We split the rear fuselage and its fin down the middle; this is the left half. x forward from the wing spar's axis, y left from the middle, z up from the ground.

It starts at x −660, where the body is 288 wide and 227 high and a plywood frame closes it, and ends at the rudder's hinge line. The fin rises to a separate cap at z 775. The right half meets it at y 0, with a strip inside that laps both.

At z 430 a 12 mm bar passes at x −1280, a 5 mm pin at x −1395, and a plug, 22×8, at x −1335. A stop button with a 16 mm bush sits at x −1320, z 530. The rudder's servo comes out through this side on a cover of 60×71.

The fin takes 50 N sideways at z 596, the tailplane 70 N at x −1300. Outdoors, −20 to +40 °C. 60 a year.

Body and fin flow into each other, and one formed sheet gives both without a joint at the fin's foot. Split at the middle plane, the half has no undercut. The wall is drawn at 0.8 mm. At the front, 227 mm of sheet is stretched to a girth of about 410 mm, so a 0.8 mm sheet would end near 0.45 mm. I form it from 1.5 mm ABS, which leaves about 0.8 mm there on average. The shallow fin hardly stretches and keeps about 1.4 mm, so the half weighs some 90 g more than drawn. The mould is a male one, so the extra 0.6 mm stands outside and the inside stays true for the frames and strips. Then I rout, drill and paint it.

A closed shell this wide is lightly loaded. The tailplane's 70 N × 0.64 m = 45 N·m puts about 1 MPa into the front end. The fin's 50 N × 0.166 m = 8 N·m of twist gives about 0.4 MPa of shear where the body is 122 mm wide.

The openings leave room for what passes: 12.5 mm for the bar, 6 mm for the pin, 25 × 11 mm for the plug and 16.6 mm for the button. The servo's window is 61.2 × 72.2 mm, so its cover lies in it with 0.6 mm round the edge.

The model, in CadQuery:

```python
"""Left cone half."""

import math
import cadquery as cq

SKIN = 0.8
RIM = 0.08  # half the glue line between two half shells
OVERRUN = 8  # a shell's form runs on past its trimmed end
CHINE = 430
TAIL_JOINT = -660
SEAM = 0.6
HULL = [(-1612, 4, 385, 455), (-1520, 7, 368, 462), (-1400, 28, 355, 468), (-1200, 61, 334, 478), (-900, 112, 308, 493), (-660, 144, 286, 513), (-345, 166, 246, 536),
        (-100, 166, 230, 538), (170, 166, 243, 530), (330, 148, 254, 517), (470, 116, 268, 492), (585, 64, 306, 455)]
BELLY_SHAPE = [(1, 0), (0.94, 0.3), (0.82, 0.75), (0.62, 0.97), (0.1, 1), (0, 1)]
BACK_SHAPE = [(1, 0), (0.93, 0.19), (0.84, 0.46), (0.72, 0.72), (0.58, 0.88), (0.44, 0.95), (0.32, 0.977), (0.22, 0.99), (0.13, 0.996), (0.04, 1), (0, 1)]
ELEVATOR_PLUG, ELEVATOR_PLUG_AT = (22, 8, 14), (-1335, 42)  # MPX
EDGE = 0.55  # half the trailing edge


def flank(degrees, *places):
    return [(s, (1 - s) * math.tan(math.radians(degrees))) for s in places]


FIN_SHAPE = [(0, 0), (0, 0.022), (0.04, 0.048), (0.11, 0.062), *flank(4.4, 0.18, 0.25)]
FIN_ROOT, FIN_TIP, FIN_CONTROL = (430, -1066, -1609), (775, -1496, -1684), 90
FIN_RISE = [(-1612, 413), (-1496, 312), (-1300, 141), (-1200, 62), (-1130, 22), (-1050, 5), (-960, 0), (TAIL_JOINT, 0)]  # x, height of fin and dorsal fillet over the back
FIN_SHARES = [0, 0, 0, 0, 0.05, 0.2, 0.45, 0.73, 0.92, 1, 1]  # how much of it each point of the back takes
RUDDER_Z = (372, 803)
TAIL_SPAR_X = -1280
TAIL_JOINER_D = 12
TAIL_PIN_X = -1395
TAIL_PIN_D = 5
CONE_END = -1604
BUTTON_AT = (-1320, 530)
BUTTON_BUSH = 16
SHROUD = -0.3
COVER = (60, 71)
COVER_AT = (84, -20.5)


def along(rows, x):
    """A row between the given ones, on curves that never overshoot them; straight on beyond the ends."""
    k = max([0] + [i for i in range(len(rows) - 1) if rows[i][0] <= x])
    rate = lambda i: [(b - a) / (rows[i + 1][0] - rows[i][0]) for a, b in zip(rows[i][1:], rows[i + 1][1:])]
    slope = lambda i: rate(0) if i == 0 else rate(i - 1) if i == len(rows) - 1 else [2 * p * q / (p + q) if p * q > 0 else 0 for p, q in zip(rate(i - 1), rate(i))]
    h = rows[k + 1][0] - rows[k][0]
    t = (x - rows[k][0]) / h
    if not 0 <= t <= 1:
        return [a + t * h * m for a, m in zip(rows[k][1:], rate(k))]
    return [(1 + 2 * t) * (1 - t) ** 2 * a + t * (1 - t) ** 2 * h * p + t * t * (3 - 2 * t) * b + t * t * (t - 1) * h * q for a, b, p, q in zip(rows[k][1:], rows[k + 1][1:], slope(k), slope(k + 1))]


def spaced(a, b, step):
    count = max(round(abs(b - a) / step), 1)
    return [a + (b - a) * k / count for k in range(count + 1)]


def grid(dx, dy):
    return [(i * dx / 2, j * dy / 2) for i in (-1, 1) for j in (-1, 1)]


def knots(count):
    return [0] * 3 + [k / (count - 3) for k in range(count - 2)] + [1] * 3


def spot(poles, t):
    k, span = knots(len(poles)), min(int(t * (len(poles) - 3)), len(poles) - 4)
    d = poles[span:span + 4]
    for r in (1, 2, 3):
        shares = [(t - k[span + r + j]) / (k[span + 4 + j] - k[span + r + j]) for j in range(4 - r)]
        d = [tuple(u + (v - u) * s for u, v in zip(a, b)) for a, b, s in zip(d, d[1:], shares)]
    return d[0]


def curve(poles):
    """The cubic B-spline of these poles, drawn through its points at the knots."""
    places = knots(len(poles))[3:-3]
    ends = [(cq.Vector(*b) - cq.Vector(*a)) * (3 * (len(poles) - 3)) for a, b in (poles[:2], poles[-2:])]
    return cq.Edge.makeSpline([cq.Vector(*spot(poles, t)) for t in places], tangents=ends, parameters=places, scale=False)


def normals(poles):
    """To the left of a polygon's way."""
    ways = [(b[0] - a[0], b[1] - a[1]) for a, b in zip(poles[:1] + poles, poles[1:] + poles[-1:])]
    return [(-v / math.hypot(u, v), u / math.hypot(u, v)) for u, v in ways]


def quarters(x, wall=0.0):
    """The lower and upper quarter of the cone's section, each from the chine to the middle, one wall inside the outer face."""
    out = []
    for side, here, aft, fore in zip((-1, 1), cone(x), cone(x - 1), cone(x + 1)):
        moved = []
        for (y, z), (u, v), a, b in zip(here, normals(here), aft, fore):
            depth = side * wall * math.hypot(1, (u * (b[0] - a[0]) + v * (b[1] - a[1])) / 2)
            moved.append((y + depth * u, z + depth * v) if moved else (y + depth / u, z))
        moved[-2] = (moved[-2][0], moved[-1][1] + here[-2][1] - here[-1][1])
        out.append(moved)
    out[0][0] = out[1][0] = min(out[0][0], out[1][0])
    return out


def hull(x):
    half, belly, back = along(HULL, x)
    return [[(half * u, CHINE + (z - CHINE) * v) for u, v in shape] for shape, z in ((BELLY_SHAPE, belly), (BACK_SHAPE, back))]


def cone(x):
    """The hull behind the joint, whose back rises into the fin."""
    (lower, back), rise, upper = hull(x), along(FIN_RISE, x)[0], []
    for (y, z), share in zip(back, FIN_SHARES):
        z += share * rise
        fin = max(fin_half(x, z), 4) * (1 - math.exp(-rise / 30))
        upper.append((((y * math.exp(-share * rise / 45)) ** 5 + fin ** 5) ** 0.2 if y else 0, z))
    return [[(upper[0][0] * u, z) for (u, _), (_, z) in zip(BELLY_SHAPE, lower)], upper]


def upright_half(x, wall, rim=0.0):
    """The two edges of a section to the left of the middle, and their ends at keel and top."""
    halves = [[(x, y, z) for y, z in q[:-1]] + [(x, rim, q[-1][1])] for q in quarters(x, wall)]
    return [curve(halves[0][::-1]), curve(halves[1])], halves[0][-1], halves[1][-1]


def side_shell():
    def section(x):
        (outer, a, b), (inner, c, d) = upright_half(x, 0, RIM), upright_half(x, SKIN, RIM)
        top = cq.Edge.makeLine(cq.Vector(*b), cq.Vector(*d))
        keel = cq.Edge.makeLine(cq.Vector(*c), cq.Vector(*a))
        return cq.Wire.assembleEdges([*outer, top, *inner[::-1], keel])
    return cq.Solid.makeLoft([section(x) for x in spaced(CONE_END - OVERRUN, TAIL_JOINT + OVERRUN, 16)])


def block(x0, x1, y0, y1, z0, z1):
    return cq.Workplane(origin=(x0, y0, z0)).box(x1 - x0, y1 - y0, z1 - z0, centered=False)


def fin_edges(z):
    share = (z - FIN_ROOT[0]) / (FIN_TIP[0] - FIN_ROOT[0])
    return [a + (b - a) * share for a, b in zip(FIN_ROOT[1:], FIN_TIP[1:])]


def fin_half(x, z):
    lead, trail = fin_edges(z)
    s, shape = max((lead - x) / (lead - trail), 0), FIN_SHAPE[1:] + [(1, 0)]
    (s0, h0), (s1, h1) = next((pair for pair in zip(shape, shape[1:]) if s <= pair[1][0]), shape[-2:])
    return EDGE + (lead - trail) * (h0 + (h1 - h0) * (s - s0) / (s1 - s0))


def hinge_plane(y):
    """On the hinge line at this span: x forward, y along it, z midway between the flanks. Also the half angle between them."""
    trail = lambda v: cq.Vector(fin_edges(v)[1], v, 0)
    way = (trail(y + 1) - trail(y)).normalized()
    slope = FIN_SHAPE[-1][1] / (1 - FIN_SHAPE[-1][0])
    up, down = (cq.Vector(1, 0, side * slope).cross(way).normalized() for side in (1, -1))
    normal = (up + down).normalized()
    forward = way.cross(normal)
    origin = trail(y) + forward * FIN_CONTROL
    return cq.Plane(origin + way * ((y - origin.y) / way.y), forward, normal), math.degrees(up.getAngle(down)) / 2


RUDDER_PLANE, RUDDER_ANGLE = hinge_plane(sum(RUDDER_Z) / 2)
RUDDER_SERVO = -40
RUDDER_HALF_THICK = EDGE + FIN_CONTROL * math.tan(math.radians(RUDDER_ANGLE))


def linkage():
    """On the outer face of the servo's flank, over the hinge line and in line with the pushrod: x forward, z outward."""
    place = cq.Location(RUDDER_PLANE) * cq.Location((0, RUDDER_SERVO + COVER_AT[1], -RUDDER_HALF_THICK))
    return place * cq.Location((0, 0, 0), (0, 1, 0), RUDDER_ANGLE) * cq.Location((0, 0, 0), (1, 0, 0), 180)


def servo_window():
    """The opening for the servo's cover, seen square to the chord."""
    corners = [(linkage() * cq.Location((COVER_AT[0] + x, COVER_AT[1] + y, 0))).toTuple()[0] for x, y in grid(COVER[0] + 1.2, COVER[1] + 1.2)]
    return [corners[k][:2] for k in (0, 2, 3, 1)]


def hinge_cut(start):
    """The edge of what a skin loses to its control surface, from start outward."""
    corners = [RUDDER_PLANE.toWorldCoords((SHROUD, y, RUDDER_HALF_THICK)) for y in (start, 600)]
    return [(p.x, p.y) for p in corners]


def cone_cuts():
    """Seen from the side, in x and z: what the rudder and the fin's cap take, and the windows of the elevator's socket, the rudder's servo and the stop button."""
    (x0, z0), (x1, z1) = hinge_cut(-300)
    corner = (x0 + (x1 - x0) * (FIN_TIP[0] - z0) / (z1 - z0), FIN_TIP[0])
    side = cq.Workplane("XZ")
    trim = side.polyline([(x0, z0), corner, (-1400, corner[1]), (-1400, 1000), (-1700, 1000), (-1700, z0)]).close().extrude(-100)
    socket = (
        side.center(ELEVATOR_PLUG_AT[0], CHINE)
        .rect(ELEVATOR_PLUG[0] + 3, ELEVATOR_PLUG[1] + 3)
        .extrude(-100)
        .edges("|Y")
        .fillet(2.5)
    )
    servo = side.polyline(servo_window()).close().extrude(-100).edges("|Y").fillet(4)
    button = side.center(*BUTTON_AT).circle(BUTTON_BUSH / 2 + 0.3).extrude(-100)
    return [trim, socket, servo, button]


def drill(x, d, depth=16):
    """A drill's path through the thin wall at the chine."""
    y = cone(x)[0][0][0]
    return cq.Workplane("XZ", origin=(x, y + depth / 2, CHINE)).circle(d / 2).extrude(depth)


def make_left_cone_half():
    shell = cq.Workplane(obj=side_shell())
    shell = shell.intersect(block(CONE_END - 20, TAIL_JOINT - SEAM / 2, -10, 200, 0, 1000))
    for tool in cone_cuts():
        shell = shell.cut(tool)
    for x, d in ((TAIL_SPAR_X, TAIL_JOINER_D + 0.5), (TAIL_PIN_X, TAIL_PIN_D + 1)):
        shell = shell.cut(drill(x, d))
    return shell


result = make_left_cone_half()
```
